Owners will take this battery out of their mower with a screwdriver and may drop it, so the cells need a proper box. You design the box; its cap is a separate part, welded on.

Inside go ten lithium cells in plastic holders, as one block. It measures 100.2 × 41.1 mm at the bottom and 101.2 × 42.1 at the top, with round corners. With links, padding and protection board it is 71 mm high, and 5 mm above that must stay free for wires. The cap's spigot, 101.8 × 42.8 mm, enters the box by 3 mm. Ribs under the cap press the block down and squeeze its padding.

The bay in the mower is open below: 109.2 × 50.2 at the mouth, narrowing to 107.2 × 48.2 at 80 mm up. The box goes in cap first.

The pack weighs about 0.55 kg. The plastic must meet UL 94 V-0. 40,000 a year.

V-0 and a cap that has to be welded both point to flame-retardant ABS, which is also tough enough for a box that gets dropped. That last point still needs a drop test.

The case is a plain deep cup, 105 × 46 mm at its foot and 78 high, with 2.2 mm walls and a 2 mm floor. Inside, it leaves 0.2 to 0.3 mm round the cell block, so the holders steady the cells. That gap alone would let them rattle; the padding, squeezed by the cap, prevents it. The height is the floor, the 71 mm of contents and the 5 mm for wires.

It widens by 0.5° toward the open top, so that it leaves the mould. The block is larger at its top as well, which suits this. At the rim the case is 106.4 mm long, still inside the bay's 107.2, and its opening of 101.9 takes the cap's spigot with a close gap for welding.

Corners of 11.5 mm radius follow the round cells and spread a knock.

The part in OpenSCAD (millimetres):

```openscad
// Battery case.

$fn = 96;

DRAFT = -0.5;
PACK = [105, 46, 78];

width = PACK[0];
depth = PACK[1];
height = PACK[2];

// A drafted block from z0 to z1 with corners of radius r, grown outward all round,
// which narrows toward z1 (or widens, with a negative draft).
module pad(w, h, z0, z1, r, grow = 0, draft = DRAFT) {
    hull()
        for (x = [-1, 1], y = [-1, 1])
            translate([x * (w / 2 - r), y * (h / 2 - r), z0])
                cylinder(h = z1 - z0, r1 = r + grow, r2 = r + grow - (z1 - z0) * tan(draft));
}

difference() {
    pad(width, depth, 0, height, 11.5);
    pad(width, depth, 2, height + 1, 11.5, -2.2);
}
```
